This is the lower outer body of a robot mower: it sheds rain, hides the chassis and keeps feet away from the blades. Coordinates are in mm from the ground under the rear axle's middle, nose toward -y, right side -x. The 216 mm wheels turn at z 108 between x = ±172 and ±214. Blades sweep a 100 mm radius about (-84, -198), and the hem there may stand no more than 60 mm outside them. The cutter carries its own guard, with a comb ahead of the blades and a grate under them on the right, against toes that get under the hem. The upper shell follows this part's top edge and offers fixing faces at (±157, -236, 155), (±103, -100, 210) and (±101, 50, 214). Chassis posts end at (±148, -50, 215) and (±148, 52, 215). At (±155, -358) it is clamped between z 143 and 146. A sliding bumper fills the nose below z 114, and below z 95 in the middle. It lives in sun and rain; 20,000 a year.

Sun and rain point to ASA, which keeps its colour unpainted. One injection moulding with a 3 mm wall makes the whole ring, about 600 x 430 mm, without joints.

The hem hangs at z 46. On the right it swells by up to 34 mm, to x = -230. The blades reach -184, so they stay 46 mm inside it at the side. Measured outward from their circle, the gap narrows to 42 mm further ahead and grows to 56 mm at the wheel arch, within the 60 mm allowed. A toe still passes under a hem at this height, so the skirt alone doesn't keep feet from the blades: the mower must never run without the cutter's guard. Below the brow the walls lean outward by 1°, so the part leaves its mould.

The wheel arches are cut about 13 mm clear of the tyres at the top, and the tail is open below z 145. The nose opening leaves 1.5 to 2 mm above the bumper.

A 6 mm ledge runs inward at the top edge, under the shell. Six tabs, 4.2 mm thick, reach the shell's fixing faces, and two 3 mm tabs fill the clamped gap at the nose. Four bosses stand on the chassis posts, cored for 4.2 mm thread-forming screws driven from below.

The model, in CadQuery:

```python
"""Skirt."""

import math
import cadquery as cq

DRAFT = 1
SKIN = 3
SIDES = (-1, 1)


def mirrored(half):
    """A whole outline from the corners of its +x half."""
    return [*half, *((-x, *rest) for x, *rest in reversed(half))]


def both(points):
    return [(side * x, *rest) for x, *rest in points for side in SIDES]


SKIRT_STATIONS = [
    ((45, -443, 90), (45, -441, 114), (42, -423, 134)),
    ((125, -433, 90), (124, -431, 114), (115, -414, 135)),
    ((168, -416, 92), (167, -414, 115), (150, -402, 138)),
    ((192, -395, 94), (190, -393, 118), (169, -381, 142)),
    ((193, -350, 96), (191, -350, 124), (171, -345, 147)),
    ((194, -290, 100), (192, -290, 131), (171, -290, 151)),
    ((195, -245, 102), (192, -245, 137), (171, -250, 154)),
    ((195, -205, 104), (192, -208, 141), (171, -222, 156)),
    ((196, -170, 108), (190, -182, 147), (168, -201, 160)),
    ((197, -140, 125), (181, -152, 175), (152, -175, 186)),
    ((197, -118, 169), (171, -118, 208), (128, -146, 207)),
    ((197, -86, 209), (165, -92, 241), (120, -118, 210)),
    ((198, -38, 235), (163, -45, 244), (119, -55, 212)),
    ((198, 22, 236), (161, 30, 246), (118, 25, 214)),
    ((196, 62, 234), (159, 78, 248), (117, 72, 215)),
    ((181, 88, 218), (157, 93, 245), (115, 96, 215)),
    ((169, 119, 188), (147, 114, 205), (105, 116, 213)),
    ((161, 147, 168), (125, 133, 188), (84, 127, 210)),
    ((110, 152, 168), (92, 136, 186), (60, 130, 210)),
    ((40, 154, 168), (35, 138, 186), (25, 131, 210)),
]
SKIRT_BLENDS = [0, 4, 5, 4, 12, 3.5, 0.8, 0]
HEM_Z = 46
BULGE = {6: 24, 7: 34, 8: 33, 9: 28, 10: 22, 11: 10}  # station: how far the right hem swells over the blades
BULGE_SECTION = [(HEM_Z, 0, 1), (50, 0.1, 0.97), (55, 0.25, 0.18), (63, 0.35, 0)]  # height, its rise with the swell, share of the swell
LEDGE = 6
ARCH = [(-127, 30), (-122, 160, 120), (-55, 229, 100), (76, 230, 55), (113, 188, 40), (119, 144, 8), (175, 146), (175, 30)]
ARCH_X = 158
TAIL_CUT = [(95, 30), (100, 144.5), (175, 146.5), (175, 30)]
NOSE_CUT = mirrored([(210, 30), (210, 116), (127, 116, 5), (116, 96.5, 5)])
NOSE_CUT_SIDE = [(-381.5, 20), (-387.5, 125), (-480, 125), (-480, 20)]
SHELL_TABS = both([(157, -236, 155), (103, -100, 210), (101, 50, 214)])  # x, y, top
NOSE_TABS = both([(155, -358, 146)])
TAB_WIDTH, TAB_T = 14, 4.2
BODY_POSTS, BODY_POST_Z = both([(148, -50), (148, 52)]), 215
PILOT = 3.3


def lean(height, angle=DRAFT):
    return abs(height) * math.tan(math.radians(angle))


def outline(plane, corners):
    """The closed wire round corners (x, y, radius), drawn on a workplane."""
    points = [cq.Vector(c[0], c[1]) for c in corners]
    bends = []
    for k, point in enumerate(points):
        radius = corners[k][2] if len(corners[k]) > 2 else 0
        if not radius:
            bends.append([point])
            continue
        u = (point - points[k - 1]).normalized()
        v = (points[(k + 1) % len(points)] - point).normalized()
        turn = u.getAngle(v)
        run = radius * math.tan(turn / 2)
        middle = point + (v - u).normalized() * (radius / math.cos(turn / 2) - radius)
        bends.append([point - u * run, middle, point + v * run])
    path = plane.moveTo(bends[-1][-1].x, bends[-1][-1].y)
    for start, *arc in bends:
        path = path.lineTo(start.x, start.y)
        if arc:
            path = path.threePointArc(*((p.x, p.y) for p in arc))
    return path.close()


def through_side(corners, x0, x1):
    return outline(cq.Workplane("YZ", origin=(x0, 0, 0)), corners).extrude(x1 - x0)


def turned(profile, x, y):
    """A revolve of the section (radius, height) about the upright through x, y."""
    return cq.Workplane("XZ", origin=(x, y, 0)).polyline(profile).close().revolve(360, (0, 0), (0, 1))


def post(x, y, root, tip, d, angle=0.6):
    """A boss, d across at its tip and wider toward its root."""
    return turned([(0, root), (d / 2 + lean(tip - root, angle), root), (d / 2, tip), (0, tip)], x, y)


def pilot(x, y, mouth, floor):
    """The cored hole for a thread-forming screw, with its lead-in."""
    r = PILOT / 2
    return turned([(0, mouth - 1), (r + 0.5, mouth - 1), (r + 0.5, mouth), (r, mouth + 0.6), (r - lean(floor - mouth, 0.55), floor), (0, floor)], x, y)


def rail(points, side):
    """One side's character line from the nose to the tail: a quadratic spline inside its corner points."""
    poles = [
        cq.Vector(0, points[0].y, points[0].z),
        *(cq.Vector(side * p.x, p.y, p.z) for p in points),
        cq.Vector(0, points[-1].y, points[-1].z),
    ]
    # the spline touches each inner leg of its corner points at the middle
    legs = list(zip(poles[1:-2], poles[2:-1]))
    knots = [poles[0], *((a + b) * 0.5 for a, b in legs), poles[-1]]
    tangents = [(poles[1] - poles[0]) * 2, *(b - a for a, b in legs), (poles[-1] - poles[-2]) * 2]
    return cq.Edge.makeSpline(knots, tangents=tangents, parameters=[float(k) for k in range(len(knots))], scale=False)


def lines_of(stations):
    return [[cq.Vector(*p) for p in line] for line in zip(*stations)]


def inset(lines, depth):
    """The character lines of the surface that lies depth inside."""
    def normal(i, k):
        middle = [(a + b) * 0.5 for a, b in zip(lines[i], lines[i + 1])]
        first, last = middle[0], middle[-1]
        middle = [cq.Vector(-first.x, first.y, first.z), *middle, cq.Vector(-last.x, last.y, last.z)]
        along = (middle[k + 1] - middle[k]).normalized() + (middle[k + 2] - middle[k + 1]).normalized()
        return along.cross(lines[i + 1][k] - lines[i][k]).normalized()

    moved = []
    for i, line in enumerate(lines):
        pairs = [(normal(max(i - 1, 0), k), normal(min(i, len(lines) - 2), k)) for k in range(len(line))]
        moved.append([p - (a + b) * (depth / (1 + a.dot(b))) for p, (a, b) in zip(line, pairs)])
    return moved


def at_height(line, z):
    return [cq.Vector(p.x, p.y, z) for p in line]


def shifted(line, out=0, up=0):
    """A character line moved outward in plan, and up."""
    ends = [cq.Vector(-line[0].x, line[0].y, 0), *at_height(line, 0), cq.Vector(-line[-1].x, line[-1].y, 0)]
    ways = [(b - a).normalized() for a, b in zip(ends, ends[1:])]
    return [
        p + cq.Vector(u.y + v.y, -u.x - v.x, 0) * (out / (1 + u.dot(v))) + cq.Vector(0, 0, up)
        for p, u, v in zip(line, ways, ways[1:])
    ]


def sculpted(sides, blends, ring=False):
    """A solid lofted from one character line to the next, with a blend at each; a ring closes on itself, else the first and last lines are flat."""
    faces = []
    for side, lines in sides.items():
        runs = []
        for i, (line, blend) in enumerate(zip(lines, blends)):
            if not blend:
                runs.append([line])
                continue
            before, after = lines[i - 1], lines[(i + 1) % len(lines)]
            reach = [min(blend, 0.45 * (a - p).Length, 0.45 * (b - p).Length) for p, a, b in zip(line, before, after)]
            start, end = ([p + (q - p).normalized() * r for p, q, r in zip(line, other, reach)] for other in (before, after))
            runs.append([start, [(a + p * 2 + b) * 0.25 for a, p, b in zip(start, line, end)], end])
        for a, b in zip(runs, runs[1:] + runs[:ring]):
            faces.append(cq.Face.makeRuledSurface(rail(a[-1], side), rail(b[0], side)))
        for run in runs:
            if len(run) > 1:
                wires = [cq.Wire.assembleEdges([rail(line, side)]) for line in run]
                faces.append(cq.Solid.makeLoft(wires).Faces()[0])
    if not ring:
        for end in (0, -1):
            rim = cq.Wire.assembleEdges([rail(lines[end], side) for side, lines in sides.items()])
            faces.append(cq.Face.makeFromWires(rim))
    return cq.Workplane(obj=cq.Solid.makeSolid(cq.Shell.makeShell(faces)))


def twin(lines):
    return {side: lines for side in SIDES}


def capped(lines, low, high):
    return [at_height(lines[0], low), *lines, at_height(lines[-1], high)]


def skirt_lines(side):
    brow, crease, seam = lines_of(SKIRT_STATIONS)
    swells = [BULGE.get(k, 0) * (side < 0) for k in range(len(brow))]
    lower = [
        [
            cq.Vector(p.x + share * swell, p.y, z + rise * swell) + (q - p) * lean(p.z - z)
            for p, q, swell in zip(brow, shifted(brow, 1), swells)
        ]
        for z, rise, share in BULGE_SECTION
    ]
    return [*lower, brow, crease, seam, shifted(seam, -LEDGE)]


def skirt_inside(side, depth):
    outer = skirt_lines(side)
    lines = inset(outer, depth)
    return [at_height(lines[0], HEM_Z), *lines[1:-1], shifted(outer[-1], up=-depth)]


def skirt_openings():
    """The wheel arches, the open tail and the gap that the bumper fills."""
    nose = outline(cq.Workplane("XZ", origin=(0, -370, 0)), NOSE_CUT).extrude(110)
    nose = nose.intersect(through_side(NOSE_CUT_SIDE, -220, 220))
    return [*(through_side(ARCH, side * ARCH_X, side * 300) for side in SIDES), through_side(TAIL_CUT, -165, 165), nose]


def skirt_tab(x, y, z, thickness):
    """A tab from the ledge in to its screw."""
    seam = min(rail(skirt_lines(1)[-2], 1).positions([k / 200 for k in range(201)]), key=lambda p: abs(p.y - y))
    inner, outer = abs(x) - 6, round(seam.x) - 4.5
    profile = cq.Sketch().rect(outer - inner, TAB_WIDTH).vertices("<X" if x > 0 else ">X").fillet(5)
    under = cq.Plane(origin=(math.copysign((inner + outer) / 2, x), y, z), xDir=(1, 0, 0), normal=(0, 0, -1))
    return cq.Workplane(under).placeSketch(profile).extrude(thickness, taper=DRAFT)


skirt = sculpted({side: skirt_lines(side) + skirt_inside(side, SKIN)[::-1] for side in SIDES}, SKIRT_BLENDS + SKIRT_BLENDS[::-1], ring=True)
room = sculpted(twin(capped(skirt_inside(1, SKIN / 2)[4:7], 40, 260)), [0, 0, 3.5, 0, 0])

for opening in skirt_openings():
    skirt = skirt.cut(opening)
for x, y, z in SHELL_TABS:
    skirt = skirt.union(skirt_tab(x, y, z, TAB_T))
for x, y, z in NOSE_TABS:
    skirt = skirt.union(skirt_tab(x, y, z, SKIN))
for x, y in BODY_POSTS:
    skirt = skirt.union(post(x, y, 245, BODY_POST_Z, 8.4).intersect(room))
for x, y, z in SHELL_TABS + NOSE_TABS:
    skirt = skirt.cut(cq.Workplane("XY", origin=(x, y, z - 5)).circle(4.6 / 2).extrude(6))
for x, y in BODY_POSTS:
    skirt = skirt.cut(pilot(x, y, BODY_POST_Z, BODY_POST_Z + (14 if y < 0 else 18.5)))

result = skirt
```
